A tracked chair climbs steps with its drive chains and belts running low in an open-bottomed chassis. The opening needs a cover that slides over a step's edge and comes off alone for service.

Datum: middle of the chassis underside; X forward, Y left, Z up.

- Four walls, each 10 mm thick, stand on the cover, centred at Y = ±65 and ±213.
- Their undersides are flat to X = ±234, then rise at 45°. The corner between has a 10 mm radius.
- Each wall has M5 threads in its underside at X = −130, 0 and 130.
- The end plates' lower edges are at Z = 50, from X = ±274 to ±284; stay below them.
- Moving parts begin at Y = ±232.7.
- The floor is 49 mm below the datum.
- No steady load; scrapes on step edges. Dry, indoors.
- One a year.

The cover has to follow the walls, meet steps without a leading edge and come away with nothing else attached. A single bent sheet does all three. I cut it by laser from 3 mm 5052-H32, which bends well in this temper, and give it two bends on the brake.

The flat part lies under all four walls. A 45° ramp at each end follows them upward and stops about 4 mm below the end plates, so a step's edge meets a slope. The inside bend radius is 4 mm; the walls' 10 mm corners clear it.

At 444 mm the sheet stands 4 mm past each outer wall and covers its lower edge, well short of the moving parts. Twelve 5.5 mm holes match the M5 threads, three to a wall. The outline is chamfered 0.3 mm on both faces, since hands hold the sheet by it.

CAD program (build123d, mm):

```python
"""Belly pan. Z = 0 is the underside of its flat part, 3 mm below the brief's datum; the walls stand on Z = 3."""

import math
from collections import namedtuple
from build123d import *

def sin(degrees):
    return math.sin(math.radians(degrees))


def cos(degrees):
    return math.cos(math.radians(degrees))


def polar(radius, degrees, centre=(0, 0)):
    return (centre[0] + radius * cos(degrees), centre[1] + radius * sin(degrees))


def grid(xs, ys):
    return [(x, y) for x in xs for y in ys]


PITCH = {3: 0.5, 4: 0.7, 5: 0.8, 6: 1, 8: 1.25, 12: 1.75}
CLEAR = {3: 3.4, 4: 4.5, 5: 5.5, 6: 6.6, 8: 9, 12: 13}
EDGE_BREAK = 0.3  # on the cut edges of large pieces that a hand meets; small pieces are tumbled
INNER_WALL_Y, OUTER_WALL_Y, WALL_T = 60, 208, 10
BELLY_T = 3
BELLY_END = 234
BELLY_RAMP = 66
OUTER_MIDDLE, INNER_MIDDLE = OUTER_WALL_Y + WALL_T / 2, INNER_WALL_Y + WALL_T / 2
BELLY_SCREWS_X = (-130, 0, 130)
DOWN = (0, 0, -1)
BASE = (Align.CENTER, Align.CENTER, Align.MIN)
Holes = namedtuple("Holes", "points along d depth kind")  # kind: plain or tapped (through), reamed (through), socket (blind, plain), blind (tapped) or dowel (blind, reamed)


def holes(points, z, d, depth, kind="plain", along=DOWN):
    return Holes([(x, y, z) for x, y in points], along, d, depth, kind)


def drill(table):
    """Cuts rows of holes; threads are at their major diameter, and a blind one's core runs four pitches deeper."""
    for row in table:
        with Locations(*[Plane(point, z_dir=row.along) for point in row.points]):
            Cylinder(row.d / 2, row.depth, align=BASE, mode=Mode.SUBTRACT)
            if row.kind == "blind":
                Cylinder((row.d - PITCH[row.d]) / 2, row.depth + 4 * PITCH[row.d], align=BASE, mode=Mode.SUBTRACT)


def rounded(corners, plane=Plane.XY):
    """A polygon through (x, y) or (x, y, corner radius)."""
    with BuildSketch(plane) as sketch:
        Polygon(*[corner[:2] for corner in corners], align=None)
        for x, y, radius in (corner for corner in corners if len(corner) > 2):
            fillet(sketch.vertices().sort_by_distance((x, y, 0))[0], radius)
    return sketch.sketch


def folded(path, thickness, radius, plane):
    """The section of a sheet that lies to the left of path, bent at this inner radius."""
    ways = [(Vector(b) - Vector(a)).normalized() for a, b in zip(path, path[1:])]
    near, far = [], []
    for point, before, after in zip(path, [ways[0], *ways], [*ways, ways[-1]]):
        middle, turn = (before + after) / (1 + before.dot(after)), before.cross(after).Z
        radii = [(), ()] if abs(turn) < 1e-6 else [(radius + thickness,), (radius,)][:: 1 if turn > 0 else -1]
        near.append((*point, *radii[0]))
        far.append((point[0] - thickness * middle.Y, point[1] + thickness * middle.X, *radii[1]))
    return rounded(near + far[::-1], plane)


WALL_FACE = OUTER_WALL_Y + WALL_T
BELLY_SCREWS = grid(BELLY_SCREWS_X, (-OUTER_MIDDLE, -INNER_MIDDLE, INNER_MIDDLE, OUTER_MIDDLE))
BELLY_W = 2 * WALL_FACE + 8


def belly_pan_sheet():
    """Comes off alone, for the chains and the swing belts"""
    knee = BELLY_END + BELLY_T * sin(22.5) / cos(22.5)
    lip = polar(BELLY_RAMP, 45, (knee, 0))
    with BuildPart() as part:
        extrude(folded([(-lip[0], lip[1]), (-knee, 0), (knee, 0), lip], BELLY_T, 4, Plane.XZ), BELLY_W / 2, both=True)
        drill([holes(BELLY_SCREWS, BELLY_T, CLEAR[5], BELLY_T)])
    return part.part


sheet = belly_pan_sheet()
thickness = BELLY_T

with BuildPart() as part:
    add(sheet)
    cuts = part.faces().filter_by(lambda face: 2 * face.area < thickness * face.outer_wire().length)
    rim = cuts.edges()
    chamfer([edge for face in part.faces() - cuts for edge in face.outer_wire().edges() if edge in rim], EDGE_BREAK)

result = part.part
```
